A seafloor crawler's four floats are boxes of 1 mm aluminium sheet, 162 × 260 mm outside with corners rounded to 4 mm, that flood in use, and each needs a lid whose top stands 8 mm above the walls and 26 mm above the foam inside. Measured down from that top, 2.2 mm tapping screws come through the walls at 20 mm, three on each side (0 and ±60 mm across the ends, 0 and ±100 mm along the sides), and one end wall has two M4 nuts inside at 16 mm, 18 mm either side of the middle. A flat sensor floor may lie on the lid, yet trapped air must still escape toward the crawler's middle; one design has to serve all four corners, eight a year.

The lid must not rust, must take small screws and must float rather than sink. HDPE does all three, and eight a year are milled from plate.

The upper band, 8 mm high, covers the sheet's edges along all four sides and round the corners. These are rounded to 4 mm, as the walls' are; with 7 mm the bare sheet would stand out by 1.2 mm. The band's top edge is rounded to 3 mm, since a rounding larger than the corners' own would end in a crease there. Below it an 18 mm plug goes inside the walls. It is hollowed to a rim 8.5 mm thick, which takes the screws' 6.5 mm pilot holes without breaking through, and the top skin is 7 mm.

The walls leave 160 × 258 mm, and a plug of that size would have no play for milling and bending. HDPE also grows more than aluminium, by some 0.65 mm over this length when it is 20 K warmer. The plug therefore measures 159 × 257 mm, 0.5 mm clear of the walls all round; behind the pilot holes 2 mm of the rim are left.

Air leaves by a 10 mm hole in the middle. The sensor floor would close it, so a channel 16 mm wide and 4 mm deep leads from the hole to one long side.

The lid is turned half round between left and right, so that the channel always points inward. The nuts may then be at either end, and both ends have notches, 9 mm wide and 14.5 mm high, to clear them.

The part in build123d (millimetres):

```python
"""Float lid. Its underside lies at z = 0; the vent's channel runs to -x."""

from build123d import *

FLOAT_W, FLOAT_L, SKIN = 162, 260, 1
LID_H, LID_BAND, LID_ROUND, LID_RIM, LID_SKIN = 26, 8, 3, 10, 7  # LID_RIM counts from the walls' outside: 1 of sheet, 0.5 of play and 8.5 of rim
LID_PLAY = 0.5  # between the plug and the walls, all round
LID_SCREW_DOWN, LID_END_SCREWS, LID_SIDE_SCREWS = 20, (-60, 0, 60), (-100, 0, 100)
VENT_D, VENT_CHANNEL = 10, (16, 4)  # the air leaves through the lid, and under the sensor floor to the gap between the floats
BRACKET_SCREWS = 36
LID_NOTCH = (9, 14.5)  # clears an M4 nut inside the end wall
UP = (Align.CENTER, Align.CENTER, Align.MIN)
DOWN = (Align.CENTER, Align.CENTER, Align.MAX)
BOTH = (1, -1)


def pair(span):
    return (-span / 2, span / 2)


def square(span_x, span_y=None):
    return [(x, y) for x in pair(span_x) for y in pair(span_y or span_x)]


def drill(places, diameter, depth, plane=Plane.XY):
    """Holes that go down from the plane."""
    with Locations(plane), Locations(*places):
        Cylinder(diameter / 2, depth, align=DOWN, mode=Mode.SUBTRACT)


def level(z):
    return Plane.XY.offset(z)


LID_PILOT, LID_PILOT_DEPTH = 1.7, 6.5
LID_NOTCHES = square(BRACKET_SCREWS, FLOAT_L - LID_RIM)

with BuildPart() as part:
    with BuildSketch(level(LID_H - LID_BAND)):
        RectangleRounded(FLOAT_W, FLOAT_L, LID_ROUND + 1)  # the walls' own corners
    extrude(amount=LID_BAND)
    fillet(part.edges().group_by(Axis.Z)[-1], LID_ROUND)
    with BuildSketch():
        RectangleRounded(FLOAT_W - 2 * (SKIN + LID_PLAY), FLOAT_L - 2 * (SKIN + LID_PLAY), LID_ROUND)
    extrude(amount=LID_H - LID_BAND)
    with BuildSketch():
        RectangleRounded(FLOAT_W - 2 * LID_RIM, FLOAT_L - 2 * LID_RIM, 10)
    extrude(amount=LID_H - LID_SKIN, mode=Mode.SUBTRACT)
    for s in BOTH:
        z = LID_H - LID_SCREW_DOWN
        drill([(x, 0) for x in LID_END_SCREWS], LID_PILOT, LID_PILOT_DEPTH, Plane((0, s * (FLOAT_L / 2 - SKIN - LID_PLAY), z), x_dir=(1, 0, 0), z_dir=(0, s, 0)))
        drill([(y, 0) for y in LID_SIDE_SCREWS], LID_PILOT, LID_PILOT_DEPTH, Plane((s * (FLOAT_W / 2 - SKIN - LID_PLAY), 0, z), x_dir=(0, 1, 0), z_dir=(s, 0, 0)))
    with Locations(*LID_NOTCHES):
        Box(LID_NOTCH[0], LID_RIM, LID_NOTCH[1], align=UP, mode=Mode.SUBTRACT)
    drill([(0, 0)], VENT_D, LID_SKIN, level(LID_H))
    with BuildSketch(level(LID_H)):
        SlotCenterPoint((-FLOAT_W / 2, 0), (0, 0), VENT_CHANNEL[0])
    extrude(amount=-VENT_CHANNEL[1], mode=Mode.SUBTRACT)

result = part.part
```
